Two swinging arms lift a tracked robot over steps, and a toothed belt runs round each. This part is the arm's backbone, between the root hub and the tip wheel; 80 a year.

Datum: the root axis, x toward the tip, y up.

- Root hub: 29.6 mm pilot, six M5 screws on a 45 mm circle.
- Tip wheel: a boss with a 20 mm neck at x = 248, clamped on a 6 mm thickness. It must shift 2 mm either way to tension the belt.
- Belt: its inner line wraps radii of 80.3 mm at the root and 34.1 mm at the tip. A central rib, 7 mm wide, stands 4 mm inward.
- Two guide strips, one on each face, share four M3 screws at 35 mm pitch, from (89.6, -51.0) to (192.7, -31.4).
- Load at the tip: 363 N in the plane, 290 N sideways.
- Mud, water and knocks; low mass matters.

The sideways load decides this plate. I start from the 6 mm that the tip boss clamps and lighten it with five curved slots and seven 24 mm holes.

The weakest section is at the longest slot, x = 95, where 49 mm of the 111 mm height remains. There 290 N × 153 mm = 44.4 Nm, over a modulus of 49 × 6²/6 = 294 mm³, gives 151 MPa. Aluminium 7075-T6 yields at about three times that.

The outline follows the belt, 8 mm inside its inner line, and is set 3 mm low. That still clears the rib by 1 mm on the lower run and leaves 8 mm from the strip screws to the edge.

A slot 20.2 mm wide at the tip gives the 4 mm of tensioning travel.

A flat profile with many openings suits water-jet cutting without tools. A laser would melt the edges of 7075 and leave fine cracks there, which bending and knocks could lengthen. The screw holes are drilled, and the edges are broken on the mill.

CAD program (CadQuery, mm):

```python
"""Flipper plate."""

import math
import cadquery as cq

BELT_PITCH = 10
BELT_CORD = 0.9
WHEEL_TEETH = 51
TIP_TEETH = 22
WHEEL_R = WHEEL_TEETH * BELT_PITCH / math.tau - BELT_CORD
TIP_R = TIP_TEETH * BELT_PITCH / math.tau - BELT_CORD
PLATE_T = 6
FLIPPER_L = 248
FLIPPER_TAPER = math.degrees(math.asin((WHEEL_R - TIP_R) / FLIPPER_L))
FLIPPER_SLOTS = [(95, 54), (120, 46), (145, 37), (170, 27), (195, 16)]  # station, length
STRIP_START, STRIP_L, STRIP_H, STRIP_GAP, STRIP_PITCH = 58, 146, 21, 3, 35
CLEARANCE = {3: 3.4, 4: 4.5, 5: 5.5, 6: 6.6}


def polar(r, angle, centre=(0, 0)):
    return centre[0] + r * math.cos(math.radians(angle)), centre[1] + r * math.sin(math.radians(angle))


def ring(d, count, start=0):
    return [polar(d / 2, start + 360 * k / count) for k in range(count)]


STRIP_HOLES = [
    (STRIP_START + STRIP_L / 2 + (k - 1.5) * STRIP_PITCH, -WHEEL_R + STRIP_GAP + STRIP_H / 2) for k in range(4)
]


def taper(plane, r0, r1, length, y=0):
    """Two circles, at x = 0 and along +x, with their tangents."""
    angle = math.degrees(math.acos((r0 - r1) / length))
    root, tip = (0, y), (length, y)
    return (
        plane.moveTo(*polar(r0, angle, root))
        .threePointArc((-r0, y), polar(r0, -angle, root))
        .lineTo(*polar(r1, -angle, tip))
        .threePointArc((length + r1, y), polar(r1, angle, tip))
        .close()
    )


def arc_slot(plane, x, length, width):
    """Slot along an arc that bulges towards -x by a fourteenth of its length."""
    sagitta = length / 14
    r = ((length / 2) ** 2 + sagitta**2) / (2 * sagitta)
    half = math.degrees(math.asin(length / 2 / r))
    centre = (x + r, 4)
    upper, lower = 180 - half, 180 + half
    outer, inner = r + width / 2, r - width / 2
    return (
        plane.moveTo(*polar(outer, upper, centre))
        .threePointArc(polar(outer, 180, centre), polar(outer, lower, centre))
        .threePointArc(polar(width / 2, lower + 90, polar(r, lower, centre)), polar(inner, lower, centre))
        .threePointArc(polar(inner, 180, centre), polar(inner, upper, centre))
        .threePointArc(polar(width / 2, upper - 90, polar(r, upper, centre)), polar(outer, upper, centre))
        .close()
    )


top = cq.Workplane("XY", origin=(0, 0, PLATE_T / 2))
piece = taper(top, WHEEL_R - 8, TIP_R - 8, FLIPPER_L, y=-3).extrude(-PLATE_T)

for x, length in FLIPPER_SLOTS:
    piece = arc_slot(piece, x, length, 8).cutBlind(-PLATE_T)

piece = (
    piece.pushPoints([polar(50, angle) for angle in range(0, 271, 45)])
    .circle(12)
    .cutBlind(-PLATE_T)
    # the slot sets the belt's tension
    .pushPoints([(FLIPPER_L, 0)])
    .slot2D(4 + 20.2, 20.2)
    .cutBlind(-PLATE_T)
    .pushPoints([(0, 0)])
    .hole(30)
    .pushPoints(ring(45, 6))
    .hole(CLEARANCE[5])
    # along the lower run, where the flipper belt leaves its pulley
    .transformed(rotate=(0, 0, FLIPPER_TAPER))
    .pushPoints(STRIP_HOLES)
    .hole(CLEARANCE[3])
)

result = piece
```
